- Side plate of a small sensor bracket on a pallet truck's head: it closes the bracket's open side and helps to carry a 1 kg lidar.
- Datum: back wall's rear face (distances run ahead of it), floor, centreline.
- The bracket is a bent strip, 57 mm to each side of the centreline. Its outside runs along the top at 2,050 high from 58 to 152 ahead, down to 1,990, back to 105 ahead, then slants to 1,945 at 58 ahead.
- Head's front face: 58 ahead, 60 mm to each side, up to 2,120 high. From 1,993 to 2,080 high it runs on outward past the 60, as an arch.
- The lidar's base on top is 46 mm to each side.
- The plate is welded to strip and head. Its outer face should lie flush with the head's side.
- One on each side; 400 a year.

Three millimetres fill the step between the strip's 57 mm and the head's 60, so that settles the thickness. The plate is flat DC01, laser-cut, and the same blank serves both sides.

Front and lower edges follow the strip's outside, with matching rounded bends, so the weld runs along an even corner.

The top edge is free. I let it rise from 2,050 mm at the front to 2,086 at the head. The seam on the head is then 141 mm long instead of 105, and the plate works as a gusset above the seat as well as below it. It passes the lidar's base with 11 mm of clearance.

Tumbling breaks the edges before welding, because the raised edge stays open to the hand. The plate is powder coated with the whole guard.

The model, in build123d:

```python
"""Beak cheek: the side plate of the sensor bracket, which is called the beak here.

y = 0 is the back wall's rear face, with distances ahead of it negative, and z = 0 is the floor.
x = 0 is one face of the plate, not the centreline: in place the plate lies from 57 to 60 to each side."""

import math
from build123d import *

HEAD_FRONT, HEAD_T = -58, 3
BEAK_Y, BEAK_TOP, BEAK_CHIN = -152, 2050, 1990
BEAK_PATH = [(HEAD_FRONT, BEAK_TOP), (BEAK_Y, BEAK_TOP, 3), (BEAK_Y, BEAK_CHIN, 3), (-105, BEAK_CHIN, 3), (HEAD_FRONT, 1945)]


def polar(radius, angle, centre=(0, 0)):
    return (centre[0] + radius * math.cos(math.radians(angle)), centre[1] + radius * math.sin(math.radians(angle)))


def heading(a, b):
    return math.degrees(math.atan2(b[1] - a[1], b[0] - a[0]))


def turn_at(path, k):
    """The angle by which a path turns to the left at its corner k."""
    a, b, c = path[k - 1], path[k], path[(k + 1) % len(path)]
    return (heading(b, c) - heading(a, b) + 180) % 360 - 180


def sheet_face(path, t, far=False):
    """A face of sheet that lies to the left of the path; a third number is the inside radius of a bend."""
    out = []
    for k, p in enumerate(path):
        turn = turn_at(path, k) if 0 < k < len(path) - 1 else 0
        way = heading(path[k - 1], p) if k else heading(p, path[1])
        point = polar(t * far / math.cos(math.radians(turn / 2)), way + turn / 2 + 90, p)
        out.append((*point, p[2] + t * ((turn > 0) != far)) if len(p) > 2 else point)
    return out


def rounded_corner(path, k):
    """Start, middle and end of the arc at corner k."""
    p, turn = path[k], turn_at(path, k)
    way, half = heading(path[k - 1], p), math.radians(abs(turn) / 2)
    reach, sag = p[2] * math.tan(half), p[2] * (1 / math.cos(half) - 1)
    return polar(-reach, way, p), polar(sag, way + turn / 2 + math.copysign(90, turn), p), polar(reach, way + turn, p)


class Outline(BaseSketchObject):
    """A polygon; a corner with a third number is rounded to that radius."""

    def __init__(self, *corners, mode=Mode.ADD):
        arcs = [rounded_corner(corners, k) if len(p) > 2 else (p,) for k, p in enumerate(corners)]
        edges = []
        for arc, following in zip(arcs, arcs[1:] + arcs[:1]):
            if len(arc) == 3:
                edges.append(Edge.make_three_point_arc(*arc))
            edges.append(Edge.make_line(arc[-1], following[0]))
        face = Face(Wire(edges))
        super().__init__(face if face.normal_at().Z > 0 else -face, mode=mode)


with BuildPart() as cheek:
    with BuildSketch(Plane.YZ):
        Outline(*sheet_face(BEAK_PATH, HEAD_T)[2:], (HEAD_FRONT, 2086), (BEAK_Y, BEAK_TOP, 4))
    extrude(amount=HEAD_T)

result = cheek.part
```
